Design the rotor shaft of a 50 W servo motor that drives a robot's shoulder gear at up to 4,920 rpm, with 0.46 N m at peak. All positions run along the axis from the front face of the front bearing, positive toward the gear. Two 8 x 16 x 5 mm bearings lie at 0 to -5 and -35.5 to -40.5. An 8 mm lip seal rubs between +1 and +4. The gear's cam, bore 6 mm, sits at +8 to +18. A ring magnet, bore 14 mm and 19.2 mm outside, sits at -10.5 to -30.5, and a resolver rotor, bore 6 mm, at -42.5 to -48.5. Each of these three bores has a flat 0.5 mm deep, and all three must line up. Cam and resolver must come off for service. 300 shafts a year.

Every diameter is set by something pushed on from one end or the other, so the shaft is a stepped turning. I choose C45 because the seal's track can be hardened; the journals, nose and track are then ground. A grinding wheel can't leave a sharp inner corner, and a rounding larger than the bearings' own 0.2 mm edge radius would keep them off their shoulders. The corners at +8, -5 and -35.5 therefore each have a relief, 0.2 mm deep and 1 mm wide, turned into the ground step beside its shoulder, so that cam and bearings seat fully.

From the 18 mm collar that stops the magnet, the steps fall toward both ends: 10 mm shoulders for the bearings' inner rings, 8 mm journals, and 6 mm ends for cam and resolver. Chamfers of 0.3 mm lead the bearings on. The magnet comes from the tail over the rear edge of its seat, at -32.5, which would scrape its bore if it were sharp, so this edge has the same 0.3 mm. The seal's free lip is narrower than 8 mm and can catch on the 7.4 mm edge at +8, so the seal is pushed on over a cone-ended cap, 6 mm inside and 8 mm outside, that stands on the nose.

Three flats, milled in line, give every motor the same angle between cam, magnet and resolver.

Both ends have an M3 thread, 7 mm deep, for a screw and washer. The ends stop 0.3 mm short of the cam's and the resolver's faces, so the washer clamps the part and not the shaft. Strength is no issue: even if only the 5 mm round inside the nose's flat counts, less its 3 mm thread, 0.46 N m twists it with about 22 MPa.

CAD program (CadQuery, mm):

```python
"""Long shaft."""

import cadquery as cq

PITCH = {2: 0.4, 2.5: 0.45, 3: 0.5, 4: 0.7, 5: 0.8, 6: 1}
TAP_DRILL = {2: 1.6, 2.5: 2.05, 3: 2.5, 4: 3.3, 5: 4.2, 6: 5}
LEAD_IN = 0.3
FLANGE_T = 4
LONG_FRAME = 33
SPIGOT_H = 1.5
COIL_H = 3
COIL_GAP = 2
FRAME_NECK_L = SPIGOT_H + COIL_GAP + COIL_H
MAGNET_D = 19.2
RESOLVER_H = 6
TAIL_SHORT = 0.3
RESOLVER_Z = SPIGOT_H - 7  # under the rear bearing, its wave washer and a lip
BEARING_W, FLAT = 5, 0.5
SOLID = dict(journal=8, shoulder=10, core=14, tail=6, nose=6, play=0.01)  # bearings 688
JOURNAL_FIT = 0.006
NOSE_FROM, NOSE_TO, END_TAP, MAGNET_STOP_D = 8, 17.7, 7, 18
RELIEF_W, RELIEF_DEPTH = 1, 0.2  # the grinding wheel runs out here, beside the shoulders of cam and bearings


def turned(profile):
    """Revolves (radius, z) corners about Z."""
    return cq.Workplane("XZ").polyline(profile).close().revolve(360, (0, 0, 0), (0, 1, 0))


def core_depth(size, depth):
    """How deep the tap drill goes under a blind thread."""
    return depth + 3 * PITCH[size]


def shaft_steps(kind, frame):
    """Diameter, upper and lower end of each step of a motor shaft, from its nose down."""
    bell, tail, journal = -FLANGE_T - frame + SPIGOT_H, -FLANGE_T - frame + RESOLVER_Z, kind["journal"] + JOURNAL_FIT
    steps = dict(
        nose=(kind["nose"] - kind["play"], NOSE_FROM),
        front=(journal, -BEARING_W),
        neck=(kind["shoulder"], -BEARING_W - COIL_H),
        collar=(MAGNET_STOP_D, -FLANGE_T - FRAME_NECK_L),
        core=(kind["core"], bell + COIL_H),
        shoulder=(kind["shoulder"], bell),
        rear=(journal, tail),
        tail=(kind["tail"], tail - RESOLVER_H + TAIL_SHORT),
    )
    tops = [NOSE_TO, *(low for _, low in steps.values())]
    return {name: (d, top, low) for (name, (d, low)), top in zip(steps.items(), tops)}


def shaft_profile(kind, frame):
    """(radius, z) of a motor shaft's outside from nose to tail, chamfered where cam, magnet, bearings and resolver are pushed on."""
    points = []
    for name, (d, top, low) in shaft_steps(kind, frame).items():
        r = d / 2
        points += [(r - LEAD_IN, top), (r, top - LEAD_IN)] if name in ("nose", "front") else [(r, top)]
        led = name in ("core", "shoulder", "rear", "tail")
        points += [(r, low + LEAD_IN), (r - LEAD_IN, low)] if led else [(r, low)]
    return points


def shaft_flats(kind, frame):
    """Three flats in line clock cam, magnet and resolver alike in every motor: distance from the axis, upper and lower end."""
    steps = shaft_steps(kind, frame)
    return [(steps[first][0] / 2 - FLAT, steps[first][1], steps[last][2]) for first, last in (("nose", "nose"), ("core", "shoulder"), ("tail", "tail"))]


def shaft_reliefs(kind, frame):
    """Reliefs in the ground steps: radius, end at the shoulder and far end."""
    steps = shaft_steps(kind, frame)
    ends = [(steps["nose"][0], steps["nose"][2], 1), (steps["front"][0], steps["front"][2], 1), (steps["rear"][0], steps["rear"][1], -1)]
    return [(d / 2 - RELIEF_DEPTH, shoulder, shoulder + way * RELIEF_W) for d, shoulder, way in ends]


frame = LONG_FRAME
kind = SOLID

outside = shaft_profile(kind, frame)
shaft = turned([(0, outside[0][1]), *outside, (0, outside[-1][1])])
for r, shoulder, far in shaft_reliefs(kind, frame):
    shaft = shaft.cut(turned([(r, shoulder), (MAGNET_D, shoulder), (MAGNET_D, far), (r, far)]))
for x, top, low in shaft_flats(kind, frame):
    shaft = shaft.cut(
        cq.Workplane("XY", origin=(x, 0, low)).box(MAGNET_D - x, 2 * MAGNET_D, top - low, centered=(False, True, False))
    )
for end in (">Z", "<Z"):
    shaft = shaft.faces(end).workplane(origin=(0, 0, 0)).cboreHole(TAP_DRILL[3], 3, END_TAP, core_depth(3, END_TAP))

result = shaft
```
